- Closes the gap round a robot's foot where it passes through the roof of its control cabinet. It keeps out cardboard dust.
- Datum: the robot's vertical axis and the top face of the steel plate under the foot.
- That plate is 240 mm square with 20 mm corners. The foot on it is 183 mm square with 19 mm corners.
- The roof is 1.5 mm steel sheet on a cabinet 570 mm wide, with an opening 187 mm square. Its underside is 3.5 mm above the plate.
- The cabinet is lowered over the plate first, and the foot is bolted down afterwards.
- The roof must not be lifted or bowed.
- 150 a year.

The roof is thin and floats 3.5 mm above the plate, with whatever error the welded cabinet brings. Rubber would push it up, and so would closed-cell foam. A 5 mm sheet is squeezed by 30%, which still seals when the gap is a millimetre larger. But even a soft closed-cell grade takes some 20 kPa for that, and a frame that reached in to the foot would have 208 cm² under the roof, which makes about 400 N. Roughly 50 N bow the roof by a millimetre, so it would rise by over a millimetre before the foam gave way.

So I chose a soft open-cell polyurethane, at most 3 kPa at 30%, and a ring only 10 mm wide. On its 88 cm² it pushes with about 26 N, which bows the roof by some 0.5 mm, no more than welded sheet is out of flat anyway.

It is a plain square frame cut from sheet, with no tool to pay for. The inner opening is 216 mm with 8 mm corners, which keeps the foam 16.5 mm clear of the foot. The foot's own outline would leave no play: with the frame cut or laid a millimetre off, foam would be caught under the foot, which must sit on bare steel. A self-adhesive back holds the ring on the plate while the cabinet is lowered and the foot is set down. The roof's opening is 2 mm larger than the foot all round. Dust that falls through that slit stays on the plate inside the ring, which seals between roof and plate and needn't touch the foot.

Outside it measures 236 mm, 2 mm inside the plate's edge, so all of it lies on the plate. The roof covers its whole width and reaches 14.5 mm further in on every side.

CAD program (FreeCAD, mm):

```python
"""Roof gasket."""

import FreeCAD as App
import Part
from FreeCAD import Vector

COLUMN_HEAD = 240
ROOF_GASKET_SHEET = 5             # soft open-cell polyurethane, self-adhesive below
ROOF_GASKET_W = 10                # narrow, to spare the thin roof and stay clear of the foot


def rounded_block(size, radius, height):
    """Square block centred on the origin, standing on z = 0, with rounded upright edges"""
    block = Part.makeBox(size, size, height, Vector(-size / 2, -size / 2, 0))
    upright = [e for e in block.Edges if e.BoundBox.ZLength > height / 2]
    return block.makeFillet(radius, upright)


def make_roof_gasket():
    """Round the arm's foot, between the pedestal's head and the roof; drawn as cut, and squeezed by 30%"""
    outer = rounded_block(COLUMN_HEAD - 4, 18, ROOF_GASKET_SHEET)
    inner = rounded_block(COLUMN_HEAD - 4 - 2 * ROOF_GASKET_W, 18 - ROOF_GASKET_W, ROOF_GASKET_SHEET)
    return outer.cut(inner)


result = make_roof_gasket()
Part.show(result)
```
